- Holds the battery of an outdoor survey cart on two frame rails.
- Datum: midway between the rails, on their top faces; x along the rails.
- Rails: 20 mm wide, centres at y = ±55, with slots for M5 nuts.
- Pack: 180 along x, 150 across, 165 high, 5 kg. It stands on two foam strips, 20 mm wide, over the rails, squeezed to 5 mm.
- Two hoops, 20 mm wide, run over the pack above the rails. Their feet rest on the tray out to x = ±117.2, with holes at x = ±106.
- Belt guards stand at y = ±85.
- The pack must not walk sideways off the foam under 3 g shocks.
- Rain; hands reach in when the pack is changed.
- Quantity: 10 a year.

The foam strips lie straight above the rails, so the floor hardly bends. The sideways shock decides the shape: 5 kg at 3 g is 147 N. Two bent-up lips, 25 mm high, stop the pack. Pushed at its top edge, a lip sees 147 × 22 = 3.2 N m over 180 mm of length, about 12 MPa in 3 mm sheet.

The tray is one laser-cut blank of 5052-H32 with two bends. This alloy folds without cracking at the 4 mm inside radius.

Between the lips there is 159 mm, or 4.5 mm each side of the pack. The pack stands 5 mm above the floor, so its lower edges clear the bend radius. Outside, the tray is 165 mm wide and leaves 2.5 mm to each guard.

It is 236 mm long, so the hoops' feet rest on it fully. Four 5.5 mm holes match the feet, and one screw at each holds hoop and tray together. Tumbling takes off the sharp edges before anodising.

The part in build123d (millimetres):

```python
"""Battery tray. x runs across the cart."""

from build123d import *

CLEAR = {3: 3.4, 4: 4.5, 5: 5.5, 6: 6.6, 8: 9.0}
SHEET = 3
BEND_R = 4
Y_SPINE = 55
BATTERY = (180, 150, 165)
HOOP_HOLES = 212
TRAY_LIP = 25
CUT = Mode.SUBTRACT
UP, DOWN, FORE, AFT, LEFT, RIGHT = (Vector(v) for v in ((0, 0, 1), (0, 0, -1), (1, 0, 0), (-1, 0, 0), (0, 1, 0), (0, -1, 0)))
SIDES = (-1, 1)


def rod(d, start, along, length, mode=Mode.ADD):
    with BuildSketch(Plane(start, z_dir=along), mode=Mode.PRIVATE) as disc:
        Circle(d / 2)
    extrude(disc.sketch, amount=length, dir=along, mode=mode)


def holes(d, points, along=UP, depth=60):
    for point in points:
        rod(d, point, along, depth, CUT)


def folded(line, thick, width, inside=BEND_R):
    """A strip bent along a centre line of (x, z)."""
    with BuildSketch(Plane.XZ, mode=Mode.PRIVATE) as section:
        with BuildLine():
            FilletPolyline(*line, radius=inside + thick / 2)
        trace(line_width=thick)
    extrude(section.sketch, amount=width / 2, dir=LEFT, both=True)


def grid(x, y, z=0):
    return [(i * x / 2, j * y / 2, z) for i in SIDES for j in SIDES]


TRAY_HALF = BATTERY[1] / 2 + 2 * SHEET
TRAY_LINE = [(-TRAY_HALF, TRAY_LIP), (-TRAY_HALF, SHEET / 2), (TRAY_HALF, SHEET / 2), (TRAY_HALF, TRAY_LIP)]
TRAY_LENGTH = HOOP_HOLES + 24

with BuildPart() as part:
    folded(TRAY_LINE, SHEET, TRAY_LENGTH)
    holes(CLEAR[5], grid(2 * Y_SPINE, HOOP_HOLES))

result = part.part
```
